Between the padded back and front sections of a waist belt, the left flank needs a piece that gives as the wearer breathes, sits and bends, and that pulls the belt snug again.

Distances run forward round the waist from the spine; heights are from the belt's reference line. The back section ends in a seam at 188 mm and the front section begins at one at 273. Both have a 0.5 mm lining and a 1 mm outer cloth, with 2 mm foam between them that stops 10 mm short of each seam. The belt's upper edge climbs from 56 mm at the rear seam to 62 at the front one. Its lower edge climbs from −53 to −39. An elastic binding runs along both edges.

A separate 38 mm strap lies over this piece and carries the assist load, up to 70 N, so the piece itself sees only the belt's closing pull. Washing at 40 °C; 2,000 pieces a year.

The flank must stretch round the waist, so I use corded corset elastic, 2 mm thick, as a single layer with nothing behind it. Foam or lining there would hinder the stretch.

Its rubber cords run along the pull. They climb 4.5° toward the front, because the belt climbs too: its upper edge by 3.5° and its lower edge more steeply. The shallow ribs on the outside are part of the weave.

The free length is 273 − 188 = 85 mm. At each end 10 mm more goes in between lining and outer cloth, where the foam has stopped. At 2 mm the elastic is as thick as that foam, so the seams lie flat. That makes the piece 105 mm long. Above and below it follows the belt's outline into the binding.

It is cut by laser, with the cloth turned so that the cords lie at their angle. The heat fuses the cover yarns, which would otherwise fray before the piece is sewn in.

The model, in build123d:

```python
"""Left side panel, bent as it is worn: the wearer faces -y, with the left at +x, and the belt's reference line crosses the spine at (0, 90, 365).
In the flat pattern u is the distance from the spine, negative on the left, and v the height from the reference line."""

import math
from collections import Counter
from functools import cache
from build123d import *

LINING = 0.5
FACE = 1
BELT_FOAM = 2
WEBBING = 1.2
ELASTIC = 1.5
BINDING = 0.5
BINDING_BEAD = 1.6
PLY = WEBBING + 0.1
SEAM_ALLOWANCE = 10
BELT_OUT, BELT_IN = BELT_FOAM / 2 + FACE, -BELT_FOAM / 2 - LINING
OVERLAP = BELT_OUT - BELT_IN + 2 * BINDING
WAIST_Z, LOIN_Y = 365, 90
LOIN = (0, LOIN_Y, WAIST_Z, 180, 0)
FLANK = (133, 10, WAIST_Z, 90, 6, 44)
HIP_BONE = (97, -56, WAIST_Z, 36, 3, 58)
BELLY = (0, -87, WAIST_Z, 0, 0, 112)
BELT_HALF = [(150, 54, 900), (441, 72, 38), (445, -10, 38), (160, -58, 700)]
BELT = [*BELT_HALF, *[(-u, v, r) for u, v, r in BELT_HALF[::-1]]]
BACK_SEAM, FRONT_SEAM = 188, 273  # between them the belt is ribbed elastic alone
RIB_GROOVE, RIB_DEPTH, RIB_PITCH, RIB_COUNT, RIB_LOW, RIB_SLANT, RIB_MARGIN = 0.9, 0.25, 4.5, 21, -38, 4.5, 2  # woven in, between the rubber cords
STAY_LENGTH = 84
STAY_WIDTH = 12
STAY_PLAY = 0.5
STAY_V = -2
ANCHOR_PATCH = (0, -20, 0, 145, 25)  # on a thigh cuff; no part of this panel
CUFF_Z = 58
CUFF_SIZE = 78
CUFF_CONE = 3
CUFF_FRONT_RADIUS, CUFF_BACK_RADIUS = 70, 35
LEFT_FLAP_TURN = 56
CLOTH = 1


def flipped(v):
    return Vector(-v.X, v.Y, v.Z)


def other_side(row):
    return (-row[0], row[1], row[2], -row[3], *row[4:])


def with_radius(row, radius):
    return (*row[:5], radius)


def panel(row, h=0, heading=0):
    """The plane of a panel, h above it. Its x runs level to the right, as seen from outside, or is turned up from there."""
    x, y, z, turn, tilt = row[:5]
    return Plane(Pos(x, y, z) * Rot(0, 0, turn) * Rot(90 - tilt, 0, 0) * Rot(0, 0, heading)).offset(h)


def shifted(plane, u=0, v=0, h=0, heading=0):
    return Plane(plane.location * Pos(u, v, h) * Rot(0, 0, heading))


class Drape:
    """The way of a flat pattern over the body: flat panels with rolled bends between them.
    A pattern is drawn in u (along) and v (across); h is the height over the way."""

    def __init__(self, plane, rolls=()):
        self.panels, self.rolls, self.bends = [plane], [], []
        for axis, angle in rolls:
            self.roll(axis, angle)

    def roll(self, axis, angle):
        """Bends the cloth round an axis that is parallel to its last panel."""
        last = self.panels[-1]
        centre = last.to_local_coords(axis.position)
        along = last.to_local_coords(axis.position + axis.direction) - centre
        ahead = Vector(-along.Y, along.X) * math.copysign(1, centre.Z)
        width = abs(centre.Z) * math.radians(angle)
        origin = axis.position + (last.from_local_coords(-ahead * width) - axis.position).rotate(axis, angle)
        self.panels.append(Plane(origin, last.x_dir.rotate(axis, angle), last.z_dir.rotate(axis, angle)))
        self.rolls.append((axis, angle))
        self.bends.append((Vector(centre.X, centre.Y), ahead, width, centre.Z))
        return self

    def onto(self, row, h=0):
        """Bends it onto a panel of the body, h above that; a negative radius is hollow."""
        last, target = self.panels[-1], panel(row)
        along = last.z_dir.cross(target.z_dir)
        slide = target.z_dir.cross(along)
        foot = target.origin - target.z_dir * row[5]
        centre = foot - slide * (((foot - last.origin).dot(last.z_dir) + row[5] + h) / slide.dot(last.z_dir))
        return self.roll(Axis(centre, along), last.z_dir.get_angle(target.z_dir))

    def crease(self, frame, angle, radius):
        """Bends it from the y axis of a frame on its last panel, away from the frame's z; a negative radius, toward it."""
        return self.roll(Axis(frame.offset(-radius).origin, frame.y_dir * math.copysign(1, radius)), angle)

    def fold(self, run, angle, radius, skew=0):
        """Goes on along u past the last bend, and bends there."""
        return self.crease(shifted(self.panels[-1], self.end() + run, heading=skew), angle, radius)

    def doubled(self, frame, bar, wrap, nose):
        """Leads webbing, which comes along -x of the frame, round a bar over its origin and back on top of itself."""
        radius, hollow = (bar + WEBBING) / 2, nose + WEBBING / 2
        self.roll(Axis(frame.offset(radius).origin, frame.y_dir), 180 + wrap)
        return self.roll(Axis(frame.from_local_coords((nose_place(bar, wrap, nose), 0, PLY + hollow)), -frame.y_dir), wrap)

    def end(self):
        """Where the line v = 0 leaves the last bend."""
        if not self.bends:
            return 0
        start, ahead, width, _ = self.bends[-1]
        return (start.dot(ahead) + width) / ahead.X

    def spot(self, point):
        """The u and v of a point on the last panel."""
        return tuple(self.panels[-1].to_local_coords(point))[:2]

    def raised(self, h):
        return Drape(self.panels[0].offset(h), self.rolls)

    def reversed(self):
        return Drape(self.panels[-1], [(axis.reverse(), angle) for axis, angle in self.rolls[::-1]])

    def mirrored(self):
        first = self.panels[0]
        rolls = [(Axis(flipped(axis.position), -flipped(axis.direction)), angle) for axis, angle in self.rolls]
        return Drape(Plane(flipped(first.origin), flipped(first.x_dir), flipped(first.z_dir)), rolls)

    def stretched(self, u, v, h):
        """Where u, v lies in the pattern of the layer h higher."""
        spot = moved = Vector(u, v)
        for start, ahead, width, radius in self.bends:
            if (run := (spot - start).dot(ahead)) <= 0:
                break
            moved -= ahead * (min(run, width) * h / radius)
        return moved.X, moved.Y

    def at(self, u, v, h=0):
        spot = Vector(u, v)
        for plane, (axis, _), (start, ahead, width, radius) in zip(self.panels, self.rolls, self.bends):
            run = max((spot - start).dot(ahead), 0)
            if run < width:
                arm = plane.from_local_coords(spot - ahead * run + Vector(0, 0, h)) - axis.position
                return axis.position + arm.rotate(axis, math.degrees(run / abs(radius)))
        return self.panels[-1].from_local_coords((u, v, h))

    def tangents(self, h):
        """Point and normal of the planes that touch it, h above it, on each panel and at each quarter of a bend."""
        for plane, (axis, angle) in zip(self.raised(h).panels, [*self.rolls, (Axis.Z, 0)]):
            for turn in sorted({angle * k / 4 for k in range(4)}):
                yield axis.position + (plane.origin - axis.position).rotate(axis, turn), plane.z_dir.rotate(axis, turn)

    def parts(self, pattern):
        """The pattern cut up where bends begin and end: panels have even numbers, bends odd ones."""
        out, rest = [], pattern.faces()
        lines = [Plane(start + ahead * run, z_dir=ahead) for start, ahead, width, _ in self.bends for run in (0, width)]
        for k, line in enumerate(lines):
            faces = [f for face in rest for f in Compound(face.split(line, Keep.ALL)).faces()]
            rest = [f for f in faces if line.to_local_coords(f.center()).Z > 0]
            out += [(k, f) for f in faces if f not in rest]
        return out + [(len(lines), f) for f in rest]

    def seam(self, k, edge, h, out=0):
        """An edge of the pattern as it lies on the body, moved out to its right."""
        spots = [edge @ t + (edge % t).cross(Vector(0, 0, out)) for t in ((1 - math.cos(math.pi * i / 24)) / 2 for i in range(25))]
        spots = [self.at(p.X, p.Y, h) for p in spots]
        if k % 2 == 0 and edge.geom_type == GeomType.CIRCLE:
            return Edge.make_three_point_arc(*spots[::12])
        if k % 2 == 0 or ((spots[0] + spots[-1]) / 2 - spots[12]).length < 1e-7:
            return Edge.make_line(spots[0], spots[-1])
        return Edge.make_spline(spots)

    def skin(self, parts, h):
        for k, face in parts:
            if k % 2 == 0:
                yield self.panels[k // 2].offset(h) * face
                continue
            (axis, angle), (start, ahead, _, _) = self.rolls[k // 2], self.bends[k // 2]
            across = Vector(-ahead.Y, ahead.X)
            middle = start + across * (face.center() - start).dot(across) + Vector(0, 0, h)
            ruling = self.panels[k // 2] * Edge.make_line(middle - across * 300, middle + across * 300)
            roller = Face.revolve(ruling.rotate(axis, -10), angle + 20, axis)
            outer, *holes = [Wire([self.seam(k, edge, h) for edge in wire.edges()]) for wire in (face.outer_wire(), *face.inner_wires())]
            patch = (roller - roller.make_holes([outer])).face()
            yield patch.make_holes(holes) if holes else patch

    def edges(self, parts):
        """The cut edges: those that no two parts share."""
        middle = lambda edge: tuple(round(c, 3) for c in edge @ 0.5)
        count = Counter(middle(edge) for _, face in parts for edge in face.edges())
        return [(k, face, edge) for k, face in parts for edge in face.edges() if count[middle(edge)] == 1]

    def wall(self, parts, low, high):
        for k, _, edge in self.edges(parts):
            if k % 2 == 0:
                yield self.panels[k // 2].offset(low) * Face.extrude(edge, (0, 0, high - low))
            else:
                yield Face.make_surface_from_curves(self.seam(k, edge, low), self.seam(k, edge, high))

    def bead(self, parts, low, high):
        """The fold of a binding tape round the cut edges."""
        for k, face, edge in self.edges(parts):
            right = -1 if face.is_inside(edge @ 0.5 + (edge % 0.5).cross(Vector(0, 0, 0.01))) else 1
            turns = [math.pi * i / 5 for i in range(6)]
            lines = [self.seam(k, edge, (low + high) / 2 + (high - low) / 2 * math.cos(t), right * BINDING_BEAD * math.sin(t)) for t in turns]
            yield from (Face.make_surface_from_curves(a, b) for a, b in zip(lines, lines[1:]))


def nose_place(bar, wrap, nose):
    """How far behind a bar doubled webbing closes again."""
    radius, hollow = (bar + WEBBING) / 2, nose + WEBBING / 2
    return (radius + hollow - (PLY + hollow - radius) * math.cos(math.radians(wrap))) / math.sin(math.radians(wrap))


def outline(corners):
    with BuildSketch() as pattern:
        with BuildLine():
            FilletPolyline([c[:2] for c in corners], radius=[c[2] for c in corners], close=True)
        make_face()
    return pattern.sketch if pattern.face().normal_at().Z > 0 else Sketch([-pattern.face()])


def band(start, end, width):
    """A length of woven band, with square ends."""
    with BuildSketch() as pattern:
        with Locations(((start + end) / 2, 0)):
            Rectangle(abs(end - start), width)
    return pattern.sketch


def furrows(lines, width):
    with BuildSketch() as pattern:
        for a, b in ((Vector(a), Vector(b)) for a, b in lines):
            with Locations((a + b) / 2):
                Rectangle((b - a).length + width / 2, width, rotation=math.degrees(math.atan2(b.Y - a.Y, b.X - a.X)))
    return pattern.sketch


def cloth(way, pattern, thickness, lines=(), width=0, depth=0):
    """A piece that is cut flat to its pattern, and whose middle layer goes that way. The lines are furrows that its cloth is woven with."""
    parts, half = way.parts(pattern), thickness / 2
    lands, floors = (way.parts(pattern - furrows(lines, width)), way.parts(furrows(lines, width))) if lines else (parts, [])
    with BuildPart() as piece:
        add(Solid(Shell([
            *way.skin(parts, -half), *way.wall(parts, -half, half), *way.skin(lands, half),
            *way.wall(floors, half - depth, half), *way.skin(floors, half - depth)])))
    piece.part.way, piece.part.pattern, piece.part.thickness, piece.part.relief = way, pattern, thickness, (lines, width, depth)
    return piece.part


def raised_outline(way, corners, h):
    return outline([(*way.stretched(u, v, h), radius) for u, v, radius in corners])


def laid_band(way, place, low, thickness):
    """A length of band that lies on a way at (u, v, heading, length, width), with its underside at the height low."""
    (u, v, heading, length, width), h = place, low + thickness / 2
    start = shifted(way.panels[0], *way.stretched(u, v, h), h, heading)
    return cloth(Drape(start, way.rolls), band(-length / 2, length / 2, width), thickness)


@cache
def belt_way():
    """From the end of the right flap, round the back, to the left end under it."""
    front_corner = with_radius(HIP_BONE, BELLY[5])
    right = Drape(panel(LOIN)).onto(other_side(FLANK)).onto(other_side(HIP_BONE), OVERLAP).onto(BELLY, OVERLAP).onto(front_corner, OVERLAP)
    return right.reversed().onto(FLANK).onto(HIP_BONE).onto(BELLY).onto(other_side(front_corner))


def belt_part(start, end, low, thickness, slots=(), ribs=()):
    """One layer of the belt between two upright cuts, with its underside at the height low."""
    h = low + thickness / 2
    place, reach = lambda u, v: belt_way().stretched(u, v, h), max(v for _, v, _ in BELT) + 1
    with BuildSketch() as pattern:
        add(raised_outline(belt_way(), BELT, h))
        first, last = sorted((start, end))
        Polygon(place(first, -reach), place(last, -reach), place(last, reach), place(first, reach), align=None, mode=Mode.INTERSECT)
        for u in slots:
            with Locations((u, STAY_V)):
                SlotOverall(STAY_LENGTH + STAY_PLAY, STAY_WIDTH + STAY_PLAY, rotation=90, mode=Mode.SUBTRACT)
    return cloth(belt_way().raised(h), pattern.sketch, thickness, [(place(*a), place(*b)) for a, b in ribs], RIB_GROOVE, RIB_DEPTH)


def make_anchor_patch():
    return laid_band(cuff_way(LEFT_FLAP_TURN), ANCHOR_PATCH, BELT_OUT + BINDING + ELASTIC, WEBBING)


def cuff_row(turn, radius, x=0):
    return (*Vector(0, -CUFF_SIZE, CUFF_Z).rotate(Axis.Z, turn) + Vector(x, 0, 0), turn, -CUFF_CONE, radius)


@cache
def cuff_way(flap_turn):
    """From the under end in front, round the outside and the back, to the flap, whose tip stands off."""
    under = Drape(panel(cuff_row(180, 0))).onto(cuff_row(90, CUFF_BACK_RADIUS)).onto(cuff_row(0, CUFF_FRONT_RADIUS)).onto(cuff_row(-90, CUFF_FRONT_RADIUS))
    way = under.reversed().onto(cuff_row(-90, CUFF_BACK_RADIUS)).onto(cuff_row(0, CUFF_FRONT_RADIUS - OVERLAP), OVERLAP)
    return way.roll(under.rolls[1][0].reverse(), flap_turn)


def lofted(sections):
    return Solid.make_loft([Wire([Edge.make_spline(points, periodic=True, parameters=list(range(len(points) + 1)))]) for points in sections], ruled=True)


def hollow(sections, shut=()):
    """A skin through sections; shut names the ends, 0 or -1, that are closed."""
    room = []
    for i, points in enumerate(sections):
        below, above = sections[max(i - 1, 0)], sections[min(i + 1, len(sections) - 1)]
        up = (points[len(points) // 4] - points[0]).cross(points[len(points) // 2] - points[0]).normalized()
        lift = up * CLOTH * ((i == 0 and 0 in shut) - (i == len(sections) - 1 and -1 in shut))
        room.append([])
        for k, point in enumerate(points):
            inward = up.cross(points[(k + 1) % len(points)] - points[k - 1]).normalized()
            rise = above[k] - below[k]
            lean = rise.dot(inward) / rise.dot(up)
            room[-1].append(point + inward * (CLOTH * math.hypot(1, lean) + lean * lift.dot(up)) + lift)
    outer, inner = lofted(sections), lofted(room)
    ends = [solid.faces().filter_by(GeomType.PLANE).sort_by_distance(sum(sections[0], Vector()) / len(sections[0])) for solid in (outer, inner)]
    faces = [face for solid in (outer, inner) for face in solid.faces().filter_by(GeomType.PLANE, reverse=True)]
    for end in (0, -1):
        faces += [ends[0][end], ends[1][end]] if end in shut else [Face(ends[0][end].outer_wire(), [ends[1][end].outer_wire()])]
    with BuildPart() as skin:
        add(Solid(Shell(faces)))
    return skin.part


patch = make_anchor_patch()
side = -1

back, front = BACK_SEAM - SEAM_ALLOWANCE, FRONT_SEAM + SEAM_ALLOWANCE
levels, climb = [RIB_LOW + RIB_PITCH * k for k in range(RIB_COUNT)], ((front - back) / 2 - RIB_MARGIN) * math.tan(math.radians(RIB_SLANT))
ribs = [((side * (back + RIB_MARGIN), v - climb), (side * (front - RIB_MARGIN), v + climb)) for v in levels]

result = belt_part(side * back, side * front, -BELT_FOAM / 2, BELT_FOAM, ribs=ribs)
```
